- Closes the idler end of a linear axis against dirt and fingers, and covers sawn metal edges.
- Datum: the seat on the end block (x = 0), the axis's centreline, and the base's underside (z = 0).
- Seat: four M4 threads, 9 mm deep, at (y, z) ±16, 14 and ±36, 64.
- Base: 136 wide, 71 high, ending 0.5 mm behind the seat.
- Its two T-slots, centred at y ±52, are 14 wide and reach z 11. Nuts must still slide in from this end.
- Top cover: 108 wide with well-rounded upper corners, z 93.5 to 106, also 0.5 mm behind the seat.
- Load: knocks in transport, nothing steady.
- 600 a year. There is money for a simple mould only.

Knocks, and an outline that follows three neighbours, suit a tough plastic. I mould it in ABS, gated on its lower edge. All features lie along the opening direction, so the mould needs no moving cores.

The cap is only 4 mm deep. Its wall is 2.5 mm, with a 1.5 mm pocket behind it and a rim all round. Four 10 mm bosses reach back to the seat, so the screws clamp plastic on metal and don't dish the face. Countersunk M4 heads lie flush, with nothing to catch on.

The outline is as wide as the base up to z 80. It then slopes in to 102 mm at z 107 and so hides the end of the top cover. Notches 15 mm wide and 11.5 mm high leave the T-slots open for nuts.

The outside has 2° of draft, and 1 mm radii at the pocket's floor ease the flow round the bosses.

The part in CadQuery (millimetres):

```python
"""End cap. Its rim lies on z = 0 and its face looks up."""

import cadquery as cq

SIDES = (-1, 1)
CLEAR = {2: 2.4, 3: 3.4, 4: 4.5, 5: 5.5, 6: 6.6}  # clearance holes
SINK = {3: 6.8, 4: 9.0}  # countersinks for ISO 10642
FRONT_X = 4
BASE_W = 136
TSLOT_Y = 52
CAP_SHOULDER_Z, CAP_TOP, CAP_TOP_Y, CAP_R = 80, 107, 51, 2
CAP_WALL, CAP_BOSS, CAP_ROOT_R, DRAFT = 2.5, 10, 1, 2
NOTCH_W, NOTCH_H = 15, 11.5
CAP_SCREWS = [(s * y, z) for y, z in ((16, 14), (36, 64)) for s in SIDES]


def both_sides(half):
    """A closed outline that is symmetric about its upright middle."""
    return [*half, *[(-y, z) for y, z in reversed(half)], half[0]]


def end_outline(upper):
    """The base's outline with the mouths of its T-slots left free, and these corners above."""
    points = both_sides([(TSLOT_Y - NOTCH_W / 2, 0), (TSLOT_Y - NOTCH_W / 2, NOTCH_H), (TSLOT_Y + NOTCH_W / 2, NOTCH_H),
                         (TSLOT_Y + NOTCH_W / 2, 0), (BASE_W / 2, 0), *upper])
    return cq.Sketch().polygon(points).vertices().fillet(CAP_R).reset()


half, side, step = NOTCH_W / 2 + CAP_WALL, BASE_W / 2 - CAP_WALL, NOTCH_H + CAP_WALL
pocket = (
    cq.Sketch()
    .polygon(both_sides([(TSLOT_Y - half, CAP_WALL), (TSLOT_Y - half, step), (TSLOT_Y + half, step), (TSLOT_Y + half, CAP_WALL), (side, CAP_WALL),
                         (side, CAP_SHOULDER_Z - 1), (CAP_TOP_Y - 1.5, CAP_TOP - CAP_WALL)]))
    .vertices()
    .fillet(1.5)
    .reset()
    .push(CAP_SCREWS)
    .circle(CAP_BOSS / 2, mode="s")
    .reset()
)

cap = (
    cq.Workplane("XY")
    .placeSketch(end_outline([(BASE_W / 2, CAP_SHOULDER_Z), (CAP_TOP_Y, CAP_TOP)]))
    .extrude(FRONT_X, taper=DRAFT)
)
cap = cap.cut(cq.Workplane("XY").placeSketch(pocket).extrude(FRONT_X - CAP_WALL))
cap = cap.faces("|Z").faces(">Z[1]").edges().fillet(CAP_ROOT_R)
cap = (
    cap.copyWorkplane(cq.Workplane("XY", origin=(0, 0, FRONT_X)))
    .pushPoints(CAP_SCREWS)
    .cskHole(CLEAR[4], SINK[4], 90)
)

result = cap
```
